Welding current must not pass from a robot's torch bracket into its collision sensor, so the two are joined through this piece. Viewed from the torch, with the centre as zero, the sensor's Ø66 face has four M5 threads, 8 mm deep, at 45° on Ø44, and Ø3 dowels at x = ±22. The bracket's foot is 20 mm wide in x and 40 in y, with M5 threads 9 mm deep at y = ±12 and Ø3 dowels at (6.5, 16.5) and (-6.5, -16.5). All dowels stand 4 mm proud. The bracket is fitted first, and the sensor screws are then driven past it. Silicone plugs for Ø9.5 holes, 4.5 mm long, are pressed in over their heads. The load is 3 kg at 80 mm. Heat, fume and spatter are around; at most 20 mm is free between the faces. 300 a year.

No metal may bridge the piece, yet it has to clamp a torch precisely. Phenolic laminate insulates, stands the heat and creeps little under screw heads. At 300 a year it is turned from rod, then drilled and reamed from both sides.

The disc is Ø58 and 16 mm thick. The two sets of screws enter from opposite faces. The sensor's screws sit in pockets 10 mm deep with 6 mm under their heads; the bracket's sit in pockets 11 mm deep with 5 mm. Each M5 head then ends 5 or 6 mm below the face it must not touch.

The Ø9.5 pockets for the sensor screws begin 10.8 mm from the middle in x, just clear of the 20 mm bracket, so a key goes straight in. They leave 2.2 mm of rim. Left open, they would catch spatter, which could join a head to the bracket; so a silicone plug fills 4.5 of the 5 mm over each head.

The dowel holes are blind, so no pin reaches through. The load is only 3 × 9.81 × 0.08 = 2.4 N m.

The model, in FreeCAD:

```python
"""Insulator."""

import FreeCAD as App
import Part
from FreeCAD import Vector
from math import cos, radians, sin

CLEAR = {2: 2.4, 3: 3.4, 4: 4.5, 5: 5.5, 6: 6.6}
DOWEL_PLAY = 0.03
DOWEL_D = 3
DOWEL_L = 8
SENSOR_OUT_PCD = 44
INSULATOR_D, INSULATOR_T = 58, 16
POCKET_D = 9.5
STEM_DOWELS = [(6.5, 16.5), (-6.5, -16.5)]
STEM_SCREWS = 24
DOWN = Vector(0, 0, -1)


def polar(d, angles):
    return [(d / 2 * cos(radians(a)), d / 2 * sin(radians(a))) for a in angles]


def circle_of(d, count):
    """A screw circle that leaves the x axis free for the dowels."""
    return polar(d, [(k + 0.5) * 360 / count for k in range(count)])


def pair(span):
    return [(-span / 2, 0), (span / 2, 0)]


def top(z):
    return App.Placement(Vector(0, 0, z), App.Rotation())


def under(z):
    return App.Placement(Vector(0, 0, z), App.Rotation(Vector(1, 0, 0), 180))


def placed(hole, face, at):
    """Copies of a hole that enter a face at these points."""
    return [hole.transformed((face * App.Placement(Vector(x, y, 0), App.Rotation())).toMatrix()) for x, y in at]


def screw_holes(face, at, d, depth, head):
    """Through holes with a counterbore; head: (d, depth)."""
    shank = Part.makeCylinder(d / 2, depth, Vector(0, 0, 0), DOWN)
    pocket = Part.makeCylinder(head[0] / 2, head[1], Vector(0, 0, 0), DOWN)
    return placed(shank.fuse(pocket), face, at)


def locating_holes(face, at, d=DOWEL_D, depth=DOWEL_L / 2):
    """Blind holes that slip over dowels, which stand half their length proud."""
    d, depth = d + DOWEL_PLAY, depth + 0.5
    # The drill that goes first: its diameter and full depth
    pilot, pilot_depth = round(d - 0.2, 1), depth + 1
    reamed = Part.makeCylinder(d / 2, depth, Vector(0, 0, 0), DOWN)
    drilled = Part.makeCylinder(pilot / 2, pilot_depth, Vector(0, 0, 0), DOWN)
    tip = Part.makeCone(pilot / 2, 0, 0.3 * pilot, Vector(0, 0, -pilot_depth), DOWN)
    return placed(reamed.multiFuse([drilled, tip]), face, at)


def insulator_holes():
    """The two sets of screws and dowels enter from opposite sides, and the heads lie 5 mm and more under the faces, so that no metal bridges it"""
    return [*screw_holes(top(INSULATOR_T), circle_of(SENSOR_OUT_PCD, 4), CLEAR[5], INSULATOR_T, head=(POCKET_D, INSULATOR_T - 6)),
            *screw_holes(under(0), polar(STEM_SCREWS, (90, 270)), CLEAR[5], INSULATOR_T, head=(POCKET_D, INSULATOR_T - 5)),
            *locating_holes(top(INSULATOR_T), STEM_DOWELS), *locating_holes(under(0), pair(SENSOR_OUT_PCD))]


disc = Part.makeCylinder(INSULATOR_D / 2, INSULATOR_T)
disc = disc.makeChamfer(1, [e for e in disc.Edges if isinstance(e.Curve, Part.Circle)])

result = disc.cut(insulator_holes()).removeSplitter()
Part.show(result)
```
